The rear bearing of a small motor fixes the shaft's axial position, so its outer ring must be held hard in its seat. Take the bearing's front face as zero, plus toward the rotor.

- Bearing: 26 mm outside; the outer ring reaches in to 20.9 mm. Shield and inner ring must stay untouched.
- The casting's face around it lies at -0.15.
- The casting has three 2.4 mm holes on a 33 mm circle, at 105°, 225° and 345°. Screw heads can seat only on the far side, at -4.
- A spinning disc, 39 mm across, starts at +3.
- The winding leaves a round space of 39.8 mm. An earthing eye, 5.6 mm across, sits 19.3 mm from the axis at 60°.
- Axial load 68 N, either way. Up to 125 °C.
- Yearly need: 20,000.

With the screw heads behind the casting, this plate has to be the nut. I blank it from 2 mm S355, tap three M2 holes in it, tumble it and plate it with zinc. Two millimetres hold five turns of thread and leave 1 mm to the spinning disc. M2 x 6 screws end flush with its front.

The 22 mm bore stays outside the shield and covers the outer ring by 2 mm. The bearing stands 0.15 mm proud, so the plate presses on the ring and not on the casting.

A full disc out to the screws would run into the earthing eye. The plate is therefore 31 mm round, 1 mm clear of the eye, with three lobes of 2.8 mm radius at the screws. The lobes reach 38.6 mm across, inside the winding.

The axial load alone puts 23 N on each lobe, on an arm under 4 mm, about 25 MPa in bending. The screws' preload adds to that, so their tightening torque needs a limit: 0.08 N m. Each screw then pulls with about 200 N (torque / (0.2 x 2 mm)). On a 4 mm arm and a section of 5.6 x 2 mm that is 215 MPa, or 240 MPa with the axial load, against a yield point of 355 MPa. The three screws still clamp the bearing with 600 N, against a load of 68 N. At 0.15 N m the preload alone would reach 400 MPa and bend the lobes for good.

CAD program (build123d, mm):

```python
"""Bearing retainer."""

import math
from build123d import *

SHOULDER_D = 22
RETAINER_PCD, RETAINER_AT, RETAINER_T, RETAINER_OD, LOBE_R = 33, 105, 2, 31, 2.8
RETAINER_M = 2


def polar(r, angle):
    return r * math.cos(math.radians(angle)), r * math.sin(math.radians(angle))


def circle_of(d, count, first):
    return [polar(d / 2, first + k * 360 / count) for k in range(count)]


RETAINER_SCREWS = circle_of(RETAINER_PCD, 3, RETAINER_AT)


def retainer_outline():
    with BuildSketch() as outline:
        Circle(RETAINER_OD / 2)
        with PolarLocations(RETAINER_PCD / 2 - LOBE_R, 3, RETAINER_AT):
            SlotCenterToCenter(2 * LOBE_R, 2 * LOBE_R)
        fillet([v for v in outline.vertices() if abs(math.hypot(v.X, v.Y) - RETAINER_OD / 2) < 0.01 and abs(v.Y) > 0.01], 1)
    return outline.sketch


with BuildPart() as part:
    with BuildSketch():
        add(retainer_outline())
        Circle(SHOULDER_D / 2, mode=Mode.SUBTRACT)
        with Locations(*RETAINER_SCREWS):
            Circle(RETAINER_M / 2, mode=Mode.SUBTRACT)
    extrude(amount=RETAINER_T)

result = part.part
```
